The lens of a toy drone's camera is tilted with a fingertip and must stay where it is left, in spite of the rotors' shaking. This part supplies the friction. Datum: the tilt axis.

- Lens carrier: 8.8 mm wide. Its top is 3.6 mm above the axis, flat ahead of it and an arc of 3.6 mm radius behind it, closed to 1.6 mm behind the axis.
- The pod's roof is 4.65 mm above the axis.
- Travel: level to 30 degrees down.
- Carrier and camera weigh under 1 g, centred within 4 mm of the axis: 0.04 mN m.
- Friction wanted: between 1 and 5 mN m when level.

The gap between roof and carrier is 1.05 mm. Foam 1.5 mm thick is squeezed there by 30%, which absorbs moulding tolerances that a rigid rubbing face would not.

Little force is needed: 1 N with a friction coefficient of 0.3 at 3.6 mm radius gives 1.1 mN m, over 25 times the weight's moment. The foam's grade sets the final value, which has to be tried.

The pad is 8.4 mm wide, just inside the carrier's width, and 3 mm long, centred over the axis. Its rear edge lies 1.5 mm behind the axis, so it stays on the closed part of the arc when level. As the lens tilts down, the arc turns forward and its open end comes under the pad's rear half, so friction falls by about half, still far above the need. It is die-cut, and sticky on the roof side only.

CAD program (build123d, mm):

```python
"""Lens pad, unsqueezed. The origin is the middle of its rubbing face, 3.15 mm above the tilt axis; x runs along that axis, and the sticky face is on top."""

from build123d import *

PAD_R = 0.5
LENS_PAD_W = 8.4
LENS_PAD_L = 3.0
LENS_PAD_T = 1.5


def oblong(plane, x0, x1, y0, y1, radius=0.0):
    with BuildSketch(plane) as sketch:
        with Locations(((x0 + x1) / 2, (y0 + y1) / 2)):
            if radius:
                RectangleRounded(abs(x1 - x0), abs(y1 - y0), radius)
            else:
                Rectangle(abs(x1 - x0), abs(y1 - y0))
    return sketch.sketch


with BuildPart() as pad:
    extrude(oblong(Plane.XY, -LENS_PAD_W / 2, LENS_PAD_W / 2, -LENS_PAD_L / 2, LENS_PAD_L / 2, PAD_R), LENS_PAD_T)

result = pad.part
```
